The ram joins a press's lead nut to its lower punch and pushes with 20 kN inside a 30 mm mould bore. 300 a year.

Heights are from the nut's upper end face, which is 28.9 across.
- The nut offers an M24 x 1 thread in a socket 12 mm deep, whose first 1.5 mm are plain, Ø24.
- The driving screw, Ø20, comes up through the nut and reaches 77 mm at the bottom of travel.
- The punch has a T-slot in its underside, open to one side: a throat 14 wide and 3.5 high, then a slot 20 wide and 5 high. Its roof takes the thrust, 93 mm up.

The punch must find its own centre in the bore, and the ram must be able to pull it down again.

The ram has to be a tube for most of its length, since the screw reaches 77 mm above the nut. I turn it from 42CrMo4 bar and blacken it.

The body is 29 mm across, 0.5 mm clear of the bore all round, and 84 mm long. The 20.5 mm bore keeps its full width to just over 77 mm and ends in a shallow cone. The tube's 330 mm² carry 61 MPa.

On top, a 13 mm neck and a 19 mm head, each 4.5 mm high, fit the T-slot with about 0.5 mm of play each way, so the punch can centre itself. The head's top takes the thrust. The neck's 133 mm² carry 151 MPa, and the 5.4 mm of roof round its foot are sheared at 91 MPa, which is why I choose an alloy steel.

Below, a 10 mm spigot screws into the nut, and the shoulder takes the load off its thread. I end that thread 1.5 mm short of the shoulder, in the plain mouth of the socket, so that the shoulder seats.

The part in CadQuery (millimetres):

```python
"""Ram. z = 0 is the shoulder that bears on the lead nut; the screw reaches up inside."""

from math import radians, tan
import cadquery as cq

FOOT_H = 21
CAP_Z = 337
CORE_SOCKET = 16
UPPER_L = 50
MOUTH_Z = CAP_Z + CORE_SOCKET
PLATE_T = 20
BASE_Z = FOOT_H + PLATE_T
DISC_H = 5.8
DISC_POCKET = (80.6, 8)
SEAT_FLANGE = (56, 6.4)
CELL_H = 12
CELL_SEAT = (50.2, 2)
THRUST_H = 4
DISC_Z = BASE_Z - DISC_POCKET[1]
CELL_Z = DISC_Z + 2 * DISC_H + SEAT_FLANGE[1] - CELL_SEAT[1]
PUNCH_L = 16
MOUNT_H = 18
CHAMBER = 55
OVERRUN = 1.5
WHEEL_W = 15
COLLAR_T = 4
NUT_H = 62
RAM_D = 29
RAM_THREAD = (24, 1)
RAM_SPIGOT = 10
RAM_BORE = 20.5
RAM_ROOF = 3
RAM_HEAD, RAM_NECK, T_SLOT, T_THROAT = (19, 4.5), (13, 4.5), (20, 5), (14, 3.5)  # the punch floats on the ram's head
WHEEL_Z = CELL_Z + CELL_H + THRUST_H
COLLAR_Z = WHEEL_Z + WHEEL_W + COLLAR_T
LIFT = CHAMBER - MOUNT_H + OVERRUN
NUT_Z, PUNCH_Z = COLLAR_Z + LIFT, MOUTH_Z - UPPER_L - MOUNT_H - PUNCH_L  # pressing a mount
RAM_L = PUNCH_Z + T_THROAT[1] + T_SLOT[1] - RAM_HEAD[1] - RAM_NECK[1] - NUT_Z - NUT_H
EDGE = 0.5

RAM_DRILLED = RAM_L - RAM_ROOF - RAM_BORE / 2 * tan(radians(20))

bore = (
    cq.Workplane("XZ")
    .polyline([
        (0, -RAM_SPIGOT),
        (RAM_BORE / 2, -RAM_SPIGOT),
        (RAM_BORE / 2, RAM_DRILLED),
        (0, RAM_L - RAM_ROOF),
    ])
    .close()
    .revolve(360, (0, 0), (0, 1))
)

result = (
    cq.Workplane("XY")
    .circle(RAM_D / 2).extrude(RAM_L)
    .faces(">Z").edges().chamfer(EDGE)
    .faces("<Z").workplane().circle(RAM_THREAD[0] / 2).extrude(RAM_SPIGOT)
    .faces("<Z").edges().chamfer(EDGE)
    .faces(">Z").workplane().circle(RAM_NECK[0] / 2).extrude(RAM_NECK[1])
    .faces(">Z").workplane().circle(RAM_HEAD[0] / 2).extrude(RAM_HEAD[1])
    .faces(">Z").edges().chamfer(EDGE)
    .cut(bore)
)
```
